- Holds a guide wheel at the right distance from the plate that carries it.
- Datum: the plate's front face. The wheel's mid-plane must stand 12.5 mm from it, in line with a belt.
- The wheel's bearing pack reaches 5.5 mm from its mid-plane toward the plate. A 1 mm shim, 10 mm across, lies against the pack.
- An M5 screw runs through plate, spacer, shim and bearings. It clamps them with about 2 kN.
- The wheel is 24 mm across and must turn freely.
- 1,000 a year, indoors.

What is left between plate and shim is 12.5 − 5.5 − 1 = 6 mm, and that is the length that matters. I turn the ring from 6061-T6 bar, part it off and face it to length, so both ends are square and the axle stands straight.

The outside is 10 mm, the same as the shim, which supports the shim over most of its face. The bore is 5.1 mm for the M5 screw.

With 0.3 mm chamfers on every edge, each end face keeps 44 mm². The 2 kN clamp presses on it with about 46 MPa, far below this alloy's yield, so steel would add weight for nothing.

CAD program (OpenSCAD, mm):

```openscad
// Spacer.

$fn = 96;

M5_HOLE = 5.1;
SPACER_D = 10;
SPACER_LENGTH = 6;
EDGE_BREAK = 0.3;

// Half section of the spacer, with every circular edge chamfered
module spacer_profile() {
    bore_r = M5_HOLE / 2;
    outer_r = SPACER_D / 2;

    polygon([
        [bore_r + EDGE_BREAK, 0],
        [outer_r - EDGE_BREAK, 0],
        [outer_r, EDGE_BREAK],
        [outer_r, SPACER_LENGTH - EDGE_BREAK],
        [outer_r - EDGE_BREAK, SPACER_LENGTH],
        [bore_r + EDGE_BREAK, SPACER_LENGTH],
        [bore_r, SPACER_LENGTH - EDGE_BREAK],
        [bore_r, EDGE_BREAK]
    ]);
}

module spacer() {
    rotate_extrude() spacer_profile();
}

spacer();
```
